In a toy that walks on rocking legs, this piece joins a crank pin to a pin on the front leg.
- Both pins are 4.6 mm across, 41.7 mm apart, and leave 2.35 mm of length for the piece.
- A screw head, 6.5 mm across, closes the end of each pin.
- Outward from its inner face there are 5.3 mm to a fixed cover.
- About once a second the crank pin turns right round in it, and it rocks to and fro on the leg's pin; both are greased at assembly.
- When a child forces the leg at a dead point, it carries 78 N, in push or pull.
- Each toy has two, so 600,000 a year are needed.

Push is the case that decides. A flat acetal strip, 5 mm wide and 2 mm thick to suit the pins, buckles at about 53 N over 41.7 mm, less than the 78 N asked. A rib on its outer face, 1.6 mm wide and 2.1 high, makes a T section with about 15 mm⁴ of stiffness, and the limit rises to some 240 N. The whole link is then 4.1 mm high, within the 5.3 available.

The rib slopes down at both ends and stops short of the screw heads. Each eye has a bore of 4.8 mm, for 0.2 of play, inside a ring 1.7 mm wide. Fillets of 3 mm lead the strip into the eyes.

Injection moulding gives bores, rib and strip in one shot, and acetal runs on the pins without bushes. One side is flat, so the mould is simple.

CAD program (build123d, mm):

```python
"""Front link."""

import math
from build123d import *

HIP_Y, HIP_Z = 32.5, 48
PLAY = 0.2
CRANK = Vector(0, 0, 56)
THROW, FRONT_ARM, REAR_ARM = 3, 18, 15  # the front leg is driven below its hip, the rear leg above: 12 degrees each way
FRONT_PIN, REAR_PIN = Vector(0, -HIP_Y, HIP_Z - FRONT_ARM), Vector(0, HIP_Y, HIP_Z + REAR_ARM)
FRONT_LINK, REAR_LINK = (math.hypot((joint - CRANK).length, THROW) for joint in (FRONT_PIN, REAR_PIN))
LINK_T = 2
LINK_W = 5
LINK_EYE = 1.8
LINK_PIN = 4.6
LINK_RIB, LINK_RIB_H, LINK_RIB_FROM = 1.6, 2.1, 6.5  # a T section: the front link buckles at 240 N, which is 70 N on a foot
length = FRONT_LINK
big_end = LINK_PIN

eyes = (0, big_end), (length, LINK_PIN)
with BuildPart() as bar:
    with BuildSketch():
        Rectangle(length, LINK_W, align=(Align.MIN, Align.CENTER))
        for x, d in eyes:
            with Locations((x, 0)):
                Circle(d / 2 + LINK_EYE)
        fillet([corner for corner in vertices() if math.isclose(abs(corner.Y), LINK_W / 2, abs_tol=0.001)], 3)
        for x, d in eyes:
            with Locations((x, 0)):
                Circle((d + PLAY) / 2, mode=Mode.SUBTRACT)
    extrude(amount=LINK_T)
    ends, top = (LINK_RIB_FROM, length - LINK_PIN), LINK_T + LINK_RIB_H
    with BuildSketch(Plane.XZ):
        Polygon((ends[0], LINK_T), (ends[1], LINK_T), (ends[1] - 3, top), (ends[0] + 3, top), align=None)
    extrude(amount=LINK_RIB / 2, both=True)

result = bar.part
```
